We need the swinging half of a ratchet wrist cuff. It closes clockwise round the wrist, and its tail enters a lock case, clicks, and can run on through a full turn.

Datum is the pivot, with angles clockwise from +y, the direction of the chain. The pivot boss is 5 mm in diameter and 3.5 mm high, between two plates 3.5 mm apart. Walls in the case leave a race of 70 mm radius. A pawl outside the tail has three ratchet teeth with tips at radius 67.45, roots at 68.75, pitch 1.8° and steep flanks leaning 9°. A rib on the back plate, 1.5 wide and 1.1 high, lies at radius 64.5 from -10° to 14°. Ramps 1.5 deep lead into the channel.

Leave at least 55 mm across inside it for the wrist. Give at least 15 locked positions. A 300 N pull acts outwards at mid-bow, which puts up to 181 N on the teeth. Sweat and skin contact; 200,000 a year.

Teeth, pivot eye and groove can all be formed along one die pull, so the bow is a zinc die casting parted at mid-thickness, then polished and plated with copper, white bronze and a top coat of black ruthenium, with no nickel in any layer. Black nickel would be wrong for a wrist: sweat draws nickel out of it, which gives allergic wearers a rash, and nothing would hold the release to the 0.5 µg/cm² a week that the EU allows in long contact with skin. The ruthenium is thin and costs more than black nickel, but where the teeth wear through it, there is no nickel beneath. The plates touch the same wrist, so their designer is asked for the same plating.

It is 3.25 mm thick, which leaves 0.25 mm of side play, and 6.5 mm wide. The half ring is 59 mm across inside. The tail is concentric with the pivot, so every tooth meets the pawl at the same depth. Tips at 68.5 mm clear the race by 1.5 mm.

Eighteen teeth against three on the pawl give 20 positions. One tooth can carry the whole 181 N: its root is 1.9 × 3.25 mm, so it shears at about 29 MPa.

A groove 1.9 mm wide and 1.2 mm deep takes the rib, and wide mouths at both ends lead it in. The nose is bevelled 1.1 mm on each face to find the ramps. Stress in the ring under 300 N is estimated at 195 MPa against a yield of 220, so it must be tested.

The model, in CadQuery:

```python
"""Bow. A half ring with a toothed tail that is concentric with the pivot. Under a pull it stands as an arch between pivot and guide rib."""

import math

import cadquery as cq

CHANNEL = 3.5
SIDE_PLAY = 0.25  # lets the open bow's nose wander 2.2 to each side
BLADE = CHANNEL - SIDE_PLAY  # thickness of bow and pawl
BOW_EDGE = 0.3
DRAFT = 2
FIT_DRAFT = 1
PLAY = 0.3  # in running fits, before plating
SCREW_D = 2.5
BOSS_D = 2 * SCREW_D
GUIDE_R = 64.5
BOW_R, BOW_W, BOW_CENTRE = 36, 6.5, cq.Vector(0, 32.5)
BOW_EYE_R = 4.2
GROOVE_W, GROOVE_DEPTH, MOUTH = 1.9, 1.2, 4  # for the guide rib, in the back face
TIP_R = BOW_CENTRE.y + BOW_R
NOSE_FROM, NOSE_TO, NOSE_W, NOSE_CORNER = 5, 17.5, 1.6, 0.6
NOSE_BEVEL, NOSE_SLOPE = 1.1, 22  # on each face; with the ramps it finds the channel from 2.6 aside
TEETH, TOOTH_H = 18, 1.3
PITCH, FIRST_TOOTH, TOOTH_LAND, TOOTH_LEAN = 1.8, 15, 0.2, 0.18


def polar(radius, angle):
    """The point at this angle from +y, clockwise: the way a bow closes."""
    return cq.Vector(radius * math.sin(math.radians(angle)), radius * math.cos(math.radians(angle)))


def drafted(corners, z, height, angle):
    """The polygon (counterclockwise), extruded up from level z, with draft on every side."""
    up, inset = cq.Vector(0, 0, 1), height * math.tan(math.radians(angle))
    top = []
    for before, corner, after in zip(corners[-1:] + corners[:-1], corners, corners[1:] + corners[:1]):
        a = up.cross((corner - before).normalized())
        b = up.cross((after - corner).normalized())
        top.append(corner + (a + b) * (inset / (1 + a.dot(b))) + up * height)
    loops = [corners, top]
    loops += [[corners[i - 1], corners[i], top[i], top[i - 1]] for i in range(len(corners))]
    faces = [cq.Face.makeFromWires(cq.Wire.makePolygon(loop, close=True)) for loop in loops]
    prism = cq.Solid.makeSolid(cq.Shell.makeShell(faces))
    return cq.Workplane(obj=prism.translate(cq.Vector(0, 0, z)))


def sawtooth(front, count, tip_r):
    """Corners of ratchet teeth, from the front one's ramp back to the last one's steep flank."""
    tooth = [(TOOTH_H, PITCH - TOOTH_LAND), (0, TOOTH_LEAN + TOOTH_LAND), (0, TOOTH_LEAN), (TOOTH_H, 0)]
    return [polar(tip_r - down, front - i * PITCH + ahead) for i in range(count) for down, ahead in tooth]


def beside(pivot_r, bow_r):
    """The point left of the pivot at these distances from the pivot and from the bow's centre."""
    y = (pivot_r**2 - bow_r**2 + BOW_CENTRE.y**2) / (2 * BOW_CENTRE.y)
    return cq.Vector(-math.sqrt(pivot_r**2 - y**2), y)


root_r, teeth, last = TIP_R - TOOTH_H, sawtooth(FIRST_TOOTH, TEETH, TIP_R), FIRST_TOOTH - (TEETH - 1) * PITCH

# the nose arc leaves the belly tangentially and ends NOSE_W below the tooth roots
pivot = cq.Vector(0, 0)
chord = polar(root_r - NOSE_W, NOSE_TO) - polar(TIP_R - BOW_W, NOSE_FROM)
nose_r = chord.dot(chord) / (2 * chord.dot(polar(1, NOSE_FROM)))
nose = polar(TIP_R - BOW_W + nose_r, NOSE_FROM)
along, ahead = polar(1, NOSE_TO), polar(1, NOSE_TO + 90)
upper = math.sqrt((root_r - NOSE_CORNER) ** 2 - NOSE_CORNER**2)
lower = nose.dot(along) - math.sqrt((nose_r - NOSE_CORNER) ** 2 - (nose.dot(ahead) + NOSE_CORNER) ** 2)

# centre and radius of each arc, counterclockwise from the nose; hollow arcs have a negative radius
ARCS = [
    (along * upper - ahead * NOSE_CORNER, NOSE_CORNER),
    (pivot, root_r),
    (beside(root_r - BOW_W, BOW_R - BOW_W), BOW_W),
    (BOW_CENTRE, BOW_R),
    (beside(BOW_EYE_R + BOW_W, BOW_R + BOW_W), -BOW_W),
    (pivot, BOW_EYE_R),
    (beside(BOW_EYE_R + BOW_W, BOW_R - 2 * BOW_W), -BOW_W),
    (BOW_CENTRE, BOW_W - BOW_R),
    (pivot, BOW_W - TIP_R),
    (nose, nose_r),
    (along * lower - ahead * NOSE_CORNER, NOSE_CORNER),
]


def outline(z, inset):
    """The bow's outline at level z, moved inwards by the inset."""
    normals = [math.radians(-NOSE_TO)]
    for (c1, r1), (c2, r2) in zip(ARCS, ARCS[1:]):
        normal = (c2 - c1) * (1 / (r1 - r2))
        normals.append(math.atan2(normal.y, normal.x))
    normals.append(math.radians(-NOSE_TO))

    def point(centre, radius, angle):
        reach = radius - inset
        return (centre.x + reach * math.cos(angle), centre.y + reach * math.sin(angle))

    path = cq.Workplane("XY", origin=(0, 0, z)).moveTo(*point(*ARCS[0], normals[0]))
    for (centre, radius), start, end in zip(ARCS, normals, normals[1:]):
        turn = (end - start) % math.copysign(2 * math.pi, radius)
        path = path.threePointArc(point(centre, radius, start + turn / 2), point(centre, radius, end))
    return path.close().val()


inset = BLADE / 2 * math.tan(math.radians(DRAFT))
bore_r = (BOSS_D + PLAY) / 2
bow = (
    cq.Workplane(obj=cq.Solid.makeLoft([outline(0, 0), outline(BLADE / 2, inset)], True))
    .cut(cq.Workplane(obj=cq.Solid.makeCone(bore_r, bore_r + inset, BLADE / 2)))
    .faces(">Z")
    .edges()
    .fillet(BOW_EDGE)
)

rack = teeth + [teeth[-1] - cq.Vector(0, BOW_W / 2), teeth[0] - cq.Vector(0, TOOTH_H)]
bow = bow.union(drafted(rack, 0, BLADE / 2, FIT_DRAFT))

bevel = (
    cq.Workplane("XY")
    .box(2 * BOW_W, 2 * BOW_W, BLADE, centered=(True, True, False))
    .rotate((0, 0, 0), (0, 1, 0), NOSE_SLOPE)
    .translate((0, root_r, BLADE / 2 - NOSE_BEVEL))
    .rotate((0, 0, 0), (0, 0, 1), -NOSE_TO)
)
bow = bow.cut(bevel)
bow = bow.mirror("XY", union=True)

# a wide mouth at each end leads the rib in
groove_inset = GROOVE_DEPTH * math.tan(math.radians(DRAFT))
groove = (
    cq.Workplane("XZ")
    .polyline(
        [
            (GUIDE_R - GROOVE_W / 2, -BLADE / 2),
            (GUIDE_R + GROOVE_W / 2, -BLADE / 2),
            (GUIDE_R + GROOVE_W / 2 - groove_inset, GROOVE_DEPTH - BLADE / 2),
            (GUIDE_R - GROOVE_W / 2 + groove_inset, GROOVE_DEPTH - BLADE / 2),
        ]
    )
    .close()
    .revolve(360, (0, 0, 0), (0, 1, 0))
)
front_mouth = [polar(GUIDE_R, NOSE_FROM), polar(root_r - BOW_W, NOSE_FROM + MOUTH), polar(GUIDE_R, NOSE_TO + MOUTH)]
back_mouth = [polar(GUIDE_R, last), polar(TIP_R, last), polar(GUIDE_R, last - 2 * MOUTH)]
for mouth in (front_mouth, back_mouth):
    groove = groove.union(drafted(mouth, -BLADE / 2, GROOVE_DEPTH, DRAFT))
bow = bow.cut(groove)

# finish: copper, white bronze, black ruthenium; no nickel in any layer, as it touches the wrist
result = bow
```
